The right half of the body shell of a 25 kg unmanned aircraft; it meets the left half on the middle plane.

- Datum: the shell's rear edge, the middle plane and the belly's lowest line.
- Bulkheads at 100, 270, 430, 638, 932 and 1,026 mm hold the shape. A nose joins at 1,030 mm.
- A 50 mm tail tube leaves at the rear, its axis 53 mm up.
- Inside, a battery reaches 73 mm from the middle plane, 33 to 143 mm up, from 712 to 932 mm. It is changed from above.
- The wing's underside crosses from 356 mm (124 mm up) to 634 mm (143 mm up). Electronics are serviced through that gap.
- Two 15 mm leg spacers pass the belly, 20 mm off the middle, at 422.5 and 943.5 mm.
- A 13 mm lens looks down at 972 mm, 11 mm off the middle. A 6.2 mm antenna stem passes at 1,014 mm, 25 mm off.
- Cooling air enters ahead and leaves behind.
- 60 a year.

The frame inside carries the loads, so this is a fairing that must be smooth, light and cheap to repeat. I vacuum-form it from ASA, 1.2 mm thick. Splitting the body on its middle plane makes each half a shallow form, 95 mm deep with a little draft, and gives access to build the frame before closing.

Two large openings are routed out. One follows the wing's underside. The other, from 650 to 1,016 mm and above 139 mm, is the battery hatch. The 16 mm strip between them lies over the bulkhead at 638 mm, so it is supported.

The spacer holes are 15.2 mm, close enough for sealant. Lens and antenna get 14 and 6.5 mm holes.

Three 10 mm holes in the front of the belly let air in, and one of 14 mm at the rear lets it out. Though in the belly, they don't drain it. The bulkheads are bonded in down to the skin, so water in the bays from 430 to 638 mm and from 638 to 932 mm would have no way out, and the 14 mm hole lies about 8 mm above the low end of its own bay. The inlets, out on the belly's curve, would leave about 3 mm standing round the lens. So each of the four bays from 270 mm forward has a 5 mm drain hole, 8 mm off the middle plane, at 405, 625, 785 and 995 mm; no more than about 1.5 mm of water stays behind. The edge stops 0.09 mm short of the middle plane for the bond line.

The model, in CadQuery:

```python
"""Right pod half.

x runs outward from the middle plane, y forward and z up; the shell's rear edge is at y = 1050, and the belly's lowest line at z = 712.
"""

import math
import cadquery as cq

SIDES = (1, -1)  # right, left
GLUE = 0.15  # bond line between a skin and what it covers
SEAM = 0.09  # half the bond line between two skins
PLY = 4  # ribs, bulkheads and trays
POD = ((1030, 738, 792, 27, 2), (1150, 735, 798, 32, 2.1), (1290, 727, 818, 54, 2.3), (1420, 719, 841, 77, 2.6), (1560, 714, 876, 91, 2.9), (1700, 712, 893, 95, 3), (1900, 712, 898, 95, 3), (2330, 712, 898, 95, 2.4))
DOME_Y, NOSE_TIP_Y, NOSE_TIP_Z = 1950, 2325, 812
POD_FROM, NOSE_Y = 1050, 2080
POD_SKIN = 1.2
SADDLE = ((1406, 835.9), (1684, 854.7))  # (y, z) of the cut under the wing
HATCH_FROM, HATCH_TO, HATCH_Z, TRIM_R = 1700, 2066, 851, 10.5
REAR_FRAME_Y = 1480
STOP_Y = 1982
LIDAR_Y = 2022
ANTENNA_X = 25
ANTENNA_Y = 2064
VENT_X, VENT_Y, VENT_D, OUTLET = 42, (2020, 2035, 2050), 10, (14, 18, 1340)  # three air inlets ahead, and the outlet behind: its diameter, x and y
DRAIN_X, DRAIN_Y, DRAIN_D = 8, (1455, 1675, 1835, 2045), 5  # one drain for each of the four bays from y = 1320 forward, clear of the leg spacers, the plates over them and the lens
BOW_SCREW_X = 20
YOKE_T = 15  # diameter of the leg spacers, and thickness of the frame's plates that they stand under
LEG_Y = (REAR_FRAME_Y - YOKE_T / 2, STOP_Y + PLY + YOKE_T / 2)


def span_at(values, value):
    """Index of the last of the rising values that is not above value."""
    return sum(v <= value for v in values) - 1


def pod_row(y, inset=0, rows=POD):
    """Bottom, top, half width and fullness at y, on curves through the rows that never overshoot them."""
    k = min(max(span_at([r[0] for r in rows], y), 0), len(rows) - 2)
    rates = [[(v - u) / (b[0] - a[0]) for u, v in zip(a, b)] for a, b in zip(rows, rows[1:])]
    slopes = [rates[0], *([2 * p * q / (p + q) if p * q > 0 else 0 for p, q in zip(a, b)] for a, b in zip(rates, rates[1:])), rates[-1]]
    h = rows[k + 1][0] - rows[k][0]
    t = (y - rows[k][0]) / h
    _, z0, z1, half, full = ((1 + 2 * t) * (1 - t) ** 2 * a + t * (1 - t) ** 2 * h * p + t * t * (3 - 2 * t) * b + t * t * (t - 1) * h * q for a, b, p, q in zip(rows[k], rows[k + 1], slopes[k], slopes[k + 1]))
    dome = (1 - (max(y - DOME_Y, 0) / (NOSE_TIP_Y - inset - DOME_Y)) ** 3) ** (1 / 2.2)
    return NOSE_TIP_Z + (z0 + inset - NOSE_TIP_Z) * dome, NOSE_TIP_Z + (z1 - inset - NOSE_TIP_Z) * dome, (half - inset) * dome, full


def pod_curve(y, side, inset=0):
    """One side of the section at y, from keel to spine, with draft from the middle plane."""
    z0, z1, half, full = pod_row(y, inset)
    lean, turns = 0.026 * half, [k * math.pi / 400 for k in range(401)]
    rise = [math.sin(t) ** (2 / full) if 0 < k < 400 else 0 for k, t in enumerate(turns)]
    fine = [cq.Vector(side * half * r, y, (z0 + z1) / 2 - ((z1 - z0) / 2 - lean * r) * math.copysign(abs(math.cos(t)) ** (2 / full), math.cos(t))) for t, r in zip(turns, rise)]
    run = [0]
    for a, b in zip(fine, fine[1:]):
        run.append(run[-1] + (b - a).Length)
    spots = [(span_at(run, s), s) for s in (run[-1] * k / 12 for k in range(1, 12))]
    points = [fine[0], *(fine[i] + (fine[i + 1] - fine[i]) * ((s - run[i]) / (run[i + 1] - run[i])) for i, s in spots), fine[-1]]
    ways = [cq.Vector(sign * side * half, 0, lean).normalized() * (run[-1] / 12) for sign in SIDES]
    return cq.Edge.makeSpline(points, tangents=ways, parameters=list(range(13)), scale=False)


def pod_section(y, inset=0):
    return cq.Wire.assembleEdges([pod_curve(y, side, inset) for side in SIDES])


def steps(y0, y1, count):
    return [y0 + (y1 - y0) * k / count for k in range(count + 1)]


def pod_body(y0, y1, inset=0):
    sections = [pod_section(y, inset) for y in steps(y0, y1, max(round((y1 - y0) / 40), 8))]
    return cq.Workplane(obj=cq.Solid.makeLoft(sections))


def pod_windows():
    """Side view of what is routed out of a half: (y, z) corners and their radius."""
    (y0, z0), (y1, z1) = SADDLE
    return [([(y0, z0), (y1, z1), (y1, 940), (y0, 940)], TRIM_R), ([(HATCH_FROM, HATCH_Z), (HATCH_TO, HATCH_Z), (HATCH_TO, 940), (HATCH_FROM, 940)], TRIM_R)]


def pod_holes():
    """Diameter, x and y of the holes for the legs' spacers, air, drains, lens and antenna"""
    return (*((YOKE_T + 0.2, BOW_SCREW_X, y) for y in LEG_Y), *((VENT_D, VENT_X, y) for y in VENT_Y), OUTLET, *((DRAIN_D, DRAIN_X, y) for y in DRAIN_Y), (14, 11, LIDAR_Y), (6.5, ANTENNA_X, ANTENNA_Y))


half_space = cq.Workplane("XY", origin=(SEAM, POD_FROM, 600)).box(200 - SEAM, NOSE_Y - GLUE - POD_FROM, 400, centered=False)

part = (
    pod_body(POD_FROM - 10, NOSE_Y + 10)
    .cut(pod_body(POD_FROM - 12, NOSE_Y + 12, POD_SKIN))
    .intersect(half_space)
)

for corners, radius in pod_windows():
    window = cq.Sketch().polygon([*corners, corners[0]]).vertices().fillet(radius)
    part = part.cut(cq.Workplane("YZ").placeSketch(window).extrude(200, both=True))

for diameter, x, y in pod_holes():
    part = part.cut(cq.Workplane("XY", origin=(x, y, 700)).circle(diameter / 2).extrude(40))

result = part
```
